Behind a service panel at the end of a deck vehicle, a hydraulic valve block (10.5 kg) and a hand pump (6 kg) need a base to stand on. The crew kneels in front and pumps by lever.

Two steel ledges carry the base. They are 110 mm wide, centred 350 mm left and right of the middle, only 117 mm above the ship's deck. Each is 12 mm thick and has two 9 mm holes, 75 mm before and behind the centre line. The posts beside them are 810 mm apart. On the centre line, the valve block's feet take M8 screws at ±85 mm, and the pump's at -285 and -145 mm; the feet are 12 mm thick.

Allow 500 N downward from pumping, anywhere. Spray gets in. We need five a year.

So close to the deck a nut underneath is hard to hold, so the base itself carries the threads. An 8 mm plate gives M8 six turns, and an M8 x 20 screw through a 12 mm foot or ledge just fills them.

The plate is 760 x 220 mm. It rests on 85 mm of each ledge's width and leaves 25 mm to each post. Between the ledges it spans 590 mm: 500 N × 590 / 4 over 2,350 mm³ is 31 MPa, with about 10 more from valves and pump, and it sags less than 1.5 mm. Folded edges aren't needed.

Eight threads do everything: four at (±350, ±75) for screws up through the ledges, two for the valve block and two for the pump. With the ledge screws out, pump and valves can be moved together. It is laser-cut from S235, with 10 mm corner radii for the hands that reach in, and painted.

The part in CadQuery (millimetres):

```python
"""Valve shelf."""

import cadquery as cq

RECESS_HALF = 405
LEDGE = (420, 110, 12)
MOUNT_X = RECESS_HALF - LEDGE[1] / 2
MOUNT_Z = (45, 195)
SHELF = (760, 220, 8)
VALVE_SCREWS = [(-85, 0), (85, 0)]
PUMP_X = -215
PUMP_SCREWS = [(-70, 0), (70, 0)]
MOUNT_HOLES = [(s * MOUNT_X, z) for s in (-1, 1) for z in MOUNT_Z]
SHELF_HOLES = [(x, z - sum(MOUNT_Z) / 2) for x, z in MOUNT_HOLES]
SHELF_TAPS = [*VALVE_SCREWS, *((PUMP_X + x, y) for x, y in PUMP_SCREWS)]
bores = [*SHELF_HOLES, *SHELF_TAPS]
radius = 10

result = (
    cq.Workplane("XY")
    .box(*SHELF, centered=(True, True, False))
    .edges("|Z")
    .fillet(radius)
    .faces(">Z")
    .workplane(origin=(0, 0, 0))
    .pushPoints(bores)
    .hole(8)
)
```
